An indoor robot's drive wheel needs a tyre that carries 245 N, passes on 6 N m and turns at up to 400 rpm, often while the vehicle pivots on the spot. It goes permanently on a steel rim 84 across and 35 wide, which has a central waist 78 across and 16 wide. Metal covers 89 across are fitted later against the rim's faces, and their flanges reach 20.5 from the wheel's middle on both sides; the tyre's sides should lie flush with them. The wheel may be 120 mm across at most and must cover at least 2 m/s at top speed. Production is 12,000 a year.

Natural rubber of 70 Shore A grips smooth floors and is firm enough for a small solid tyre. It is pressed and cured directly on the primed rim, filling the waist, so the bond has a mechanical key as well. At 6 N m the bond carries 143 N at the rim's surface, which is very little for its area.

The diameter is 107, so the wheel covers 2.24 m/s at 400 rpm. The width of 41 brings the sides flush with the covers, and a 0.1 mm gap round each flange lets it drop in.

The tread is part of a sphere of 53.35 radius: only its middle bears on a hard floor, which keeps the scrub low in a pivot. Two ring grooves run beside the middle, and each shoulder has 22 bent grooves, 2.2 wide and 1 deep. These can't be drawn sideways, so each half of the mould forms its side of the tread with four segments that pull back radially. The fine seam round the middle is where the halves meet.

The part in build123d (millimetres):

```python
"""Tyre."""

import math
from build123d import *

TYRE_D = 107
TYRE_W = 41
SEAM_W = 0.6  # a fine raised seam runs round the middle of the tread
SEAM_H = 0.15
CROWN_R = TYRE_D / 2 - SEAM_H  # the tread is a zone of a sphere
SHOULDER_R = 1.5
RING_GROOVE_Z = 2.7
RING_GROOVE_W = 1.2
RING_GROOVE_DEPTH = 0.8
CHEVRONS = 22
CHEVRON_W = 2.2
CHEVRON_DEPTH = 1
CHEVRON_KNEE_Z = 12.4
CHEVRON_TIP_Z = 7.6
CHEVRON_SWEEP = 5.4  # from the knee to the tip, round the tyre
CHEVRON_PHASE = 2  # degrees from the x axis to the first knee
COVER_PLAY = 0.1
RIM_W = 35
RIM_D = 84
RIM_WAIST_D = 78
RIM_WAIST_W = 16
LEAD_IN = 0.5
COVER_D = 89


def corners(sketch, *points):
    """The vertices of a half section that lie at these radii and heights."""
    return [sketch.vertices().sort_by_distance((r, z, 0))[0] for r, z in points]


side, seat = TYRE_W / 2, COVER_D / 2 + COVER_PLAY
shoulder = math.sqrt(CROWN_R**2 - side**2)
with BuildPart() as chevron:
    with BuildSketch(Plane.YZ.offset(COVER_D / 2)):
        with BuildLine():
            Polyline((-CHEVRON_SWEEP, CHEVRON_TIP_Z), (0, CHEVRON_KNEE_Z), (0, side + CHEVRON_W))
            offset(amount=CHEVRON_W / 2)
        make_face()
    extrude(amount=CROWN_R - COVER_D / 2 + CHEVRON_DEPTH)
    Sphere(CROWN_R - CHEVRON_DEPTH, rotation=(0, 0, 180), mode=Mode.SUBTRACT)
    mirror(about=Plane.XY)
with BuildPart() as tyre:
    with BuildSketch(Plane.XZ) as section:
        with BuildLine():
            half = [(RIM_WAIST_D / 2, RIM_WAIST_W / 2), (RIM_D / 2, RIM_WAIST_W / 2), (RIM_D / 2, RIM_W / 2), (seat, RIM_W / 2), (seat, side), (shoulder, side)]
            Polyline(*[(r, -z) for r, z in half[::-1]], *half)
            ThreePointArc((shoulder, side), (CROWN_R, 0), (shoulder, -side))
        make_face()
        fillet(corners(section, (shoulder, side), (shoulder, -side)), SHOULDER_R)
        fillet(corners(section, (seat, side), (seat, -side)), LEAD_IN)
        with Locations((CROWN_R, RING_GROOVE_Z), (CROWN_R, -RING_GROOVE_Z)):
            SlotOverall(2 * RING_GROOVE_DEPTH, RING_GROOVE_W, mode=Mode.SUBTRACT)
        Polygon((CROWN_R - SEAM_H, -SEAM_W), (TYRE_D / 2, -SEAM_W / 4), (TYRE_D / 2, SEAM_W / 4), (CROWN_R - SEAM_H, SEAM_W), align=None)
    revolve(axis=Axis.Z)
    with PolarLocations(0, CHEVRONS, CHEVRON_PHASE):
        add(chevron.part, mode=Mode.SUBTRACT)

result = tyre.part
```
